Job: the hub of a servo's first reduction gear. It carries the wheel that the motor drives, and its own teeth drive the next wheel 4:1.

Heights start at the thrust face it runs on. It turns freely on a fixed pin of 1.99 mm. The driven wheel, 14.7 mm across and 0.8 mm thick, sits on it with its underside level with the hub's lower end. The next wheel has 48 teeth of module 0.3, 20 degrees, at 9.0 mm centres, from 1.07 to 2.17 mm; it will take whatever profile shift the centres leave it. At 2.44 mm begins another gear on the same pin, with a flat end face inside 4.4 mm diameter and teeth outside that. It turns more slowly, and the hub's teeth must not rub on it.

At stall it passes 0.107 N m; unloaded it runs at 4,670 rpm, in grease. We need 5,000 each year.

Four to one against 48 teeth means 12 teeth, and module 0.3 makes the bore the difficulty. Unshifted, the root would be 2.85 mm and leave 0.41 mm round a 2.03 mm bore. A shift of +0.8 raises the root to 3.33 mm and the rim to 0.65 mm. The teeth carry 0.107 / 0.0018 = 59 N, so the piece is hobbed from 16MnCr5 and case-hardened. The bore is reamed before that, with 0.04 mm of play on the pin.

The teeth run the full 2.2 mm. Over the lowest 0.8 mm they are turned down to 4.22 mm, and the wheel, with a matching toothed hole, is pressed on against the shoulder. The teeth carry the torque, and the 0.02 mm press only keeps the wheel in place. That leaves 1.4 mm of full teeth for a mesh 1.1 mm wide.

A collar 3.2 mm across and 0.2 mm high tops it off. It lies inside the root circle, so only the collar touches the gear above.

CAD program (build123d, mm):

```python
"""First pinion."""

import math
from collections import namedtuple
from build123d import *

Stage = namedtuple("Stage", "module pinion wheel centres shift tip_d backlash")
Gear = namedtuple("Gear", "module teeth shift tip_d root_d thinning")
STAGE_2 = Stage(module=0.3, pinion=12, wheel=48, centres=9, shift=0.8, tip_d=4.6, backlash=0.03)
PRESSURE_ANGLE = 20
WHEEL_1_T = 0.8
PINION_1_L = 2.2
THRUST_L = 0.2
THRUST_1_D = 3.2
STUB_1_D = 4.2
STUB_PRESS, STUB_CHAMFER = 0.02, 0.1  # the press keeps a wheel on its shoulder, and the stub's teeth carry the torque
GEAR_BORE = 2.03
UP = (Align.CENTER, Align.CENTER, Align.MIN)


def polar(radius, angle):
    return radius * math.cos(angle), radius * math.sin(angle)


def involute(angle):
    return math.tan(angle) - angle


def gear_of(stage, teeth, shift, tip_d=None):
    m = stage.module
    return Gear(m, teeth, shift, tip_d or m * (teeth + 2 + 2 * shift), m * (teeth - 2.5 + 2 * shift), stage.backlash / 2)


def pinion(stage):
    return gear_of(stage, stage.pinion, stage.shift, stage.tip_d)


def toothed(gear, z=0):
    """An involute outline with a tooth on +x."""
    module, teeth, shift, tip_d, root_d, thinning = gear
    angle, pitch_r = math.radians(PRESSURE_ANGLE), module * teeth / 2
    base_r, root_r, tip_r = pitch_r * math.cos(angle), root_d / 2, tip_d / 2
    thickness = module * (math.pi / 2 + 2 * shift * math.tan(angle)) - thinning

    def half(r):
        return thickness / (2 * pitch_r) + involute(angle) - involute(math.acos(min(1, base_r / r)))

    flank = [root_r + (tip_r - root_r) * k / 5 for k in range(6)]
    step = 2 * math.pi / teeth
    with BuildSketch(Plane.XY.offset(z)) as outline:
        with BuildLine():
            for at in (k * step for k in range(teeth)):
                Spline([polar(r, at - half(r)) for r in flank])
                ThreePointArc([polar(tip_r, at + side * half(tip_r)) for side in (-1, 0, 1)])
                Spline([polar(r, at + half(r)) for r in reversed(flank)])
                ThreePointArc([polar(root_r, at + turn) for turn in (half(root_r), step / 2, step - half(root_r))])
        make_face()
    return outline.sketch


def section(*points):
    """Half a round piece's section from its points (radius, height)."""
    with BuildSketch(Plane.XZ) as half:
        Polygon(*points, align=None)
    return half.sketch


def stub_waste(stage, stub_d, stub_l):
    """What is turned off a pinion's teeth from z = 0 to stub_l."""
    stub_r = (stub_d + STUB_PRESS) / 2
    return section((stub_r - STUB_CHAMFER, 0), (stage.tip_d, 0), (stage.tip_d, stub_l), (stub_r, stub_l), (stub_r, STUB_CHAMFER))


with BuildPart() as gear:
    extrude(toothed(pinion(STAGE_2)), PINION_1_L)
    revolve(stub_waste(STAGE_2, STUB_1_D, WHEEL_1_T), Axis.Z, mode=Mode.SUBTRACT)
    Cylinder(THRUST_1_D / 2, PINION_1_L + THRUST_L, align=UP)
    Hole(GEAR_BORE / 2)

result = gear.part
```
